The bridge of a small machine has a folded steel cover in front of its drive. At each end the cover needs a firm support, which also closes the gap to the column behind. 400 a year.

Datum: column's front face, bridge's mid-height, column's outer face.
- Column: 25 mm thick, with M4 threads 10 deep, 6 mm in from its outer face and 20 mm above and below mid-height.
- Cover: its front wall's inner face is 41.5 mm ahead of the column. Its top and bottom walls are 125 mm apart inside, and the inside bend radius is 1.5 mm.
- One M3 screw comes through the top wall and one through the bottom, 34 mm ahead of the column and 6 mm in from its outer face.
- Load: the cover's weight, and knocks.

The cover's screws come from above and below and the column's from the front, so the support needs threads in its edges. Folded sheet would need extra nuts for that. A 12 mm plate of 6061 takes them directly. It is milled and powder-coated, with its threads masked.

The plate fills the cover: 41.5 mm deep and 125 mm high, flush with the column's outer face. The two front corners have 2 mm chamfers, which clear the cover's bends.

Two M4 screws run through the full depth into the column. Their heads are sunk 10 mm, so an M4 × 40 gets 8.5 mm of thread. The 8 mm counterbores leave 2 mm of wall on each side of the 12 mm thickness. The M3 threads, 6 mm deep, lie 7.5 mm behind the front edge.

The model, in OpenSCAD:

```openscad
/*
Bridge end plate. The origin is the middle of its front face: at the bridge's
mid-height, 41.5 mm ahead of the column and 6 mm in from the column's outer
face. y runs back to the column, z up.
*/

$fn = 96;

SIDES = [-1, 1];
PITCH = 0.5;  // M3
CORE = 2.5;   // M3
CLEAR = 4.5;  // M4
SINK = 8;     // M4
SHEET = 1.5;
COVER_H = 32;
SKIRT_SCREW_H = 23;
COLUMN_Y = [373, 503];
BRIDGE_Y = 330;
BRIDGE_Z = [452, 580];
BEAM_H = BRIDGE_Z[1] - BRIDGE_Z[0] - 2 * SHEET;
END_PLATE_T = 12;
END_PLATE_SCREW_Z = 20;

length = COLUMN_Y[0] - BRIDGE_Y - SHEET;
edge_chamfer = 2;
eps = 0.01;

// Holes start at z = 0 and go down.
module drill(d, depth) {
    translate([0, 0, -depth])
        cylinder(d = d, h = depth + eps);
}

module tap(m, depth) {
    drill(m, depth);
    drill(CORE, depth + 2 * PITCH);
}

module counterbore(sink, depth) {
    drill(CLEAR, depth);
    drill(SINK, sink);
}

// Side view: x runs back to the column, y up.
module outline() {
    polygon([
        [edge_chamfer, -BEAM_H / 2],
        [length, -BEAM_H / 2],
        [length, BEAM_H / 2],
        [edge_chamfer, BEAM_H / 2],
        [0, BEAM_H / 2 - edge_chamfer],
        [0, -BEAM_H / 2 + edge_chamfer]
    ]);
}

module bridge_end_plate() {
    difference() {
        rotate([90, 0, 90])
            linear_extrude(height = END_PLATE_T, center = true)
                outline();

        for (s = SIDES) {
            translate([0, 0, s * END_PLATE_SCREW_Z])
                rotate([90, 0, 0])
                    counterbore(10, length + eps);

            translate([0, COVER_H - SHEET - SKIRT_SCREW_H, s * BEAM_H / 2])
                rotate([s > 0 ? 0 : 180, 0, 0])
                    tap(3, 6);
        }
    }
}

bridge_end_plate();
```
